A model-car servo, 20,000 a year, needs the middle of its case: it joins covers at z = 5.2 and 23.2 mm (z from the servo's floor, x from its middle), passes a 41 × 20.5 mm opening and clears four 2 mm screws at x = ±17.05, y = ±7.3. From below it carries a 17 × 16 mm motor at x = −8.6 (5 mm boss, M1.6 holes at y = ±5.5) and a 12 × 5 mm potentiometer at x = 9.75 (3 mm shaft, rear lug screw at x = 3.3, y = −4.5), both faces at z = 18.8, and stops a 17.2 mm board whose top is at z = 8.2. From above come 1.99 mm gear pins at x = −0.65 and −9.35, ending at z = 19.3 and 23.5, with gears resting at z = 21.5 and 25.6, the second one's rim hanging down to z = 24.3 round an 8.6 mm recess; a 13.3 mm wheel on the first meets the motor's pinion, and a 5 mm bore bearing at x = 9.75, z = 26.8 takes 110 N.

Motor, pins and bearing must hold their centres in one piece, so I mould it in PA6-GF30, with a 1.4 mm deck between an electrical chamber and a gear well.

The second pin stands only 0.75 mm from the motor axis, right over its pinion. A hood of 3.6 mm radius bridges the pinion and carries that pin; its side is cut away to let the 13.3 mm wheel in. Both pin seats are 1.97 mm, a light press.

The bearing sits on a hollow post with a 4.99 mm journal. The potentiometer's shaft passes up its 3.15 mm bore. Ribs 1 mm thick tie the post to the walls up to z = 22.9; above them, 110 N × 4.9 mm on 18 mm³ gives 30 MPa.

Lips 1 mm high locate the upper cover. Four ledges stop the board with 0.15 mm of play. The 18 mm screw holes are cored from both ends and drafted 0.5°, narrowest at 2.2 mm halfway.

CAD program (CadQuery, mm):

```python
"""Middle case."""

from math import cos, radians, sin, tan
import cadquery as cq

case_l, case_w, corner_r = 39.5, 20, 1.5  # at the upper seam
lower_seam = 5.2
upper_seam = 23.2
seam_break = 0.12
wall_draft = 0.5
wall, floor_r = 1.2, 0.35
room_l, room_w = case_l - 2 * wall, case_w - 2 * wall
lip_t, lip_h, lip_play, lip_lead = 0.9, 1, 0.05, 0.2
screw_x, screw_y, column_r = 17.05, 7.3, 2.2
screw_clear = 2.2
side_lip_l, end_lip_l = 2 * (screw_x - column_r - 0.5), 2 * (screw_y - column_r - 0.5)
screw_places = [(i * screw_x, j * screw_y) for i in (-1, 1) for j in (-1, 1)]
pin_boss_r = 2


class Gear:
    def __init__(self, module, teeth, shift):
        self.module = module
        self.teeth = teeth
        self.shift = shift

    @property
    def pitch_d(self):
        return self.module * self.teeth

    @property
    def tip_d(self):
        return self.pitch_d + 2 * self.module * (1 + self.shift)


motor_pinion, first_wheel = Gear(0.3, 10, 0.4), Gear(0.3, 43, -0.4)
second_pinion, third_wheel = Gear(0.3, 13, 0.4), Gear(0.3, 45, -0.4)
third_pinion, output_wheel = Gear(0.4, 12, 0.3), Gear(0.4, 40, -0.3)
shaft_x = case_l / 2 - case_w / 2
middle_x = shaft_x - (third_pinion.pitch_d + output_wheel.pitch_d) / 2
outer_x = middle_x - (second_pinion.pitch_d + third_wheel.pitch_d) / 2
motor_x = middle_x - (motor_pinion.pitch_d + first_wheel.pitch_d) / 2
first_z = 21.5
second_z = 25.6
pin_d = 1.99
pin_press = 0.02
end_play = 0.1
pin_seat = pin_d - pin_press
middle_pin_z = 19.3
outer_pin_z = 23.5
output_z = 26.8
lower_bearing = (5, 8, 2)  # open MR85
post_d = lower_bearing[0] - 0.01
deck_z, deck_t, rib_t = 18.8, 1.4, 1
deck_top = deck_z + deck_t
post_r, post_bore, post_top = 2.9, 3.15, output_z + lower_bearing[2] - end_play
hood_r, hood_roof, hood_boss_r, hood_clear = 3.6, 23, 1.9, 0.35
motor_boss_d = 5
boss_play = 0.06
motor_screw_y = 5.5
motor_screw_clear = 1.8
partition_gap = 7.6
pot_d = 12
pot_h = 5
pot_seat_h = 2
pot_lug_r, pot_lug_angle, pot_lug_d, pot_lug_t = 7.9, 215, 3.6, 1
pot_lug = (pot_lug_r * cos(radians(pot_lug_angle)), pot_lug_r * sin(radians(pot_lug_angle)))
pot_screw_l = 5
pot_pilot = 1.35
board_z = 7.4
board_t = 0.8
board_play = 0.15
grip_xs = (2.6, 12.6)
ledges_z = board_z + board_t + board_play


def rounded_blocks(z, length, width, r, height, places=((0, 0),)):
    """Round-cornered blocks up or down from z that narrow by the wall draft on their way."""
    outline = cq.Sketch().push(list(places)).rect(length, width).reset().vertices().fillet(r)
    return cq.Workplane(origin=(0, 0, z)).placeSketch(outline).extrude(height, taper=wall_draft)


def room(z, length, width, height, r=0.6):
    """The inside of a case section, between its screw columns, with a rounded floor at the far end."""
    # The four screw columns, running out past the corners and widening toward the floor
    grow = abs(height) * tan(radians(wall_draft))
    column_w = 4 * column_r + 2 * grow
    column_places = [(i * (screw_x + column_r), j * (screw_y + column_r)) for i in (-1, 1) for j in (-1, 1)]
    columns = rounded_blocks(z + height, column_w, column_w, column_r + grow, -height, column_places)
    # The centre reaches past the round of the columns, the arms from there to the walls
    centre = (
        cq.Workplane(origin=(0, 0, z))
        .rect(screw_x + length / 2 - r, screw_y + width / 2 - r)
        .extrude(height)
    )
    arms = rounded_blocks(z, 2 * (screw_x - column_r), width, r, height).union(
        rounded_blocks(z, length, 2 * (screw_y - column_r), r, height)
    )
    return (
        arms.cut(centre)
        .union(centre.cut(columns))
        .faces(">Z" if height > 0 else "<Z")
        .edges()
        .fillet(floor_r)
    )


def discs(z, d, height, places=((0, 0),), taper=0.0):
    """Round bosses or holes up or down from z, of diameter d there."""
    if not taper:
        return cq.Workplane(origin=(0, 0, z)).pushPoints(list(places)).circle(d / 2).extrude(height)
    far_r = d / 2 - abs(height) * tan(radians(taper))
    return cq.Workplane().newObject(
        [
            cq.Solid.makeCone(d / 2, far_r, abs(height), cq.Vector(x, y, z), cq.Vector(0, 0, height))
            for x, y in places
        ]
    )


def pads(z, length, width, height, places=((0, 0),), angle=wall_draft):
    """Rectangular blocks from z that narrow by angle on their way, or widen if it is negative."""
    if angle < 0:  # drawn from the wide end
        grow = 2 * abs(height) * tan(radians(-angle))
        z, length, width, height, angle = z + height, length + grow, width + grow, -height, -angle
    return (
        cq.Workplane(origin=(0, 0, z))
        .pushPoints(list(places))
        .rect(length, width)
        .extrude(height, taper=angle)
    )


well_l, well_w, well_r = room_l - 2 * (lip_play + lip_t), room_w - 2 * (lip_play + lip_t), 0.4
screw_waist_z = (lower_seam + upper_seam) / 2  # where the two core pins of a screw hole meet


def make_middle_case():
    lug = (shaft_x + pot_lug[0], pot_lug[1])
    lug_z = deck_z - pot_h + pot_lug_t
    case = (
        rounded_blocks(upper_seam, case_l, case_w, corner_r, lower_seam - upper_seam)
        .faces("<Z or >Z")
        .edges()
        .chamfer(seam_break)
    )
    # Electrical chamber below the deck, gear well above it
    case = case.cut(room(lower_seam, room_l, room_w, deck_z - lower_seam))
    case = case.cut(room(upper_seam, well_l, well_w, deck_top - upper_seam, well_r))
    case = case.cut(pads(lower_seam, side_lip_l, room_w + 1.5 * lip_lead, 2 * lip_lead, angle=30))  # lead-in for the board and for the lower cover's tongues, which slide up inside the side walls
    # Lips that locate the gear cover
    side_lip, end_lip = (room_w + well_w) / 4 - lip_play / 2, (room_l + well_l) / 4 - lip_play / 2
    case = case.union(pads(upper_seam, side_lip_l, lip_t, lip_h, [(0, -side_lip), (0, side_lip)]))
    case = case.union(pads(upper_seam, lip_t, end_lip_l, lip_h, [(-end_lip, 0), (end_lip, 0)]))
    # Hood over the motor pinion, open toward the first wheel; it carries the outer pin
    hood_top = second_z - end_play
    hood = (
        discs(deck_top, 2 * hood_r, hood_top - deck_top, [(motor_x, 0)], wall_draft)
        .cut(discs(deck_top, first_wheel.tip_d + 2 * hood_clear, hood_top - deck_top, [(middle_x, 0)], -wall_draft))
        .union(discs(hood_roof, 2 * hood_boss_r, hood_top - hood_roof, [(outer_x, 0)], wall_draft))
    )
    case = case.union(hood)
    case = case.cut(discs(deck_z, motor_boss_d + boss_play, hood_roof - deck_z, [(motor_x, 0)], wall_draft))
    case = case.cut(discs(deck_z, motor_boss_d + 0.6, 0.3, [(motor_x, 0)], 45))
    case = case.cut(discs(deck_z, motor_screw_clear, deck_t, [(motor_x, -motor_screw_y), (motor_x, motor_screw_y)]))
    # Boss of the middle pin, and both pin seats
    case = case.union(discs(deck_top, 2 * pin_boss_r, first_z - end_play / 2 - deck_top, [(middle_x, 0)], 2))
    for x, floor, mouth in ((middle_x, middle_pin_z, first_z - end_play / 2), (outer_x, outer_pin_z, hood_top)):
        case = case.cut(discs(floor, pin_seat, mouth - floor, [(x, 0)]))
        case = case.cut(discs(mouth, pin_seat + 0.3, -0.2, [(x, 0)], 45))
    # Hollow post for the lower bearing, ribbed to the walls
    case = case.union(discs(output_z, 2 * post_r, deck_top - output_z, [(shaft_x, 0)], -wall_draft))
    journal = discs(output_z, post_d, post_top - output_z, [(shaft_x, 0)]).faces(">Z").edges().chamfer(0.3)
    case = case.union(journal)
    rib_h = upper_seam - 0.3 - deck_top
    case = case.union(pads(deck_top, rib_t, room_w, rib_h, [(shaft_x, 0)]))
    case = case.union(pads(deck_top, room_l / 2 - shaft_x, rib_t, rib_h, [((room_l / 2 + shaft_x) / 2, 0)]))
    # Seat and screw boss of the potentiometer
    case = case.union(discs(deck_z, pot_d + 2 * rib_t, -pot_seat_h, [(shaft_x, 0)], wall_draft))
    case = case.union(discs(deck_z, pot_lug_d + 0.1, lug_z - deck_z, [lug], wall_draft))
    case = case.cut(discs(deck_z, pot_d + 0.1, -pot_h, [(shaft_x, 0)], -wall_draft))
    case = case.cut(discs(deck_z - pot_seat_h, pot_d + 0.7, 0.35, [(shaft_x, 0)], 45))
    case = case.cut(discs(lug_z, pot_pilot, pot_screw_l - pot_lug_t + 0.55, [lug]))
    case = case.cut(discs(post_top, post_bore, deck_z - post_top, [(shaft_x, 0)], -wall_draft))
    # Partition beside the motor and four ledges for the board
    reach = (room_w + lip_t - partition_gap) / 2
    partition_places = [(0, j * (partition_gap + reach) / 2) for j in (-1, 1)]
    case = case.union(pads(board_z - lip_h, rib_t, reach, deck_z - board_z + lip_h, partition_places, -wall_draft))
    ledge_places = [(x, j * (room_w - lip_t) / 2) for x in grip_xs for j in (-1, 1)]
    case = case.union(pads(ledges_z, rib_t, wall, deck_z - ledges_z, ledge_places, -wall_draft))
    # Screw holes, cored from both ends
    for end in (lower_seam, upper_seam):
        case = case.cut(discs(screw_waist_z, screw_clear, end - screw_waist_z, screw_places, -wall_draft))
    return case


result = make_middle_case()
```
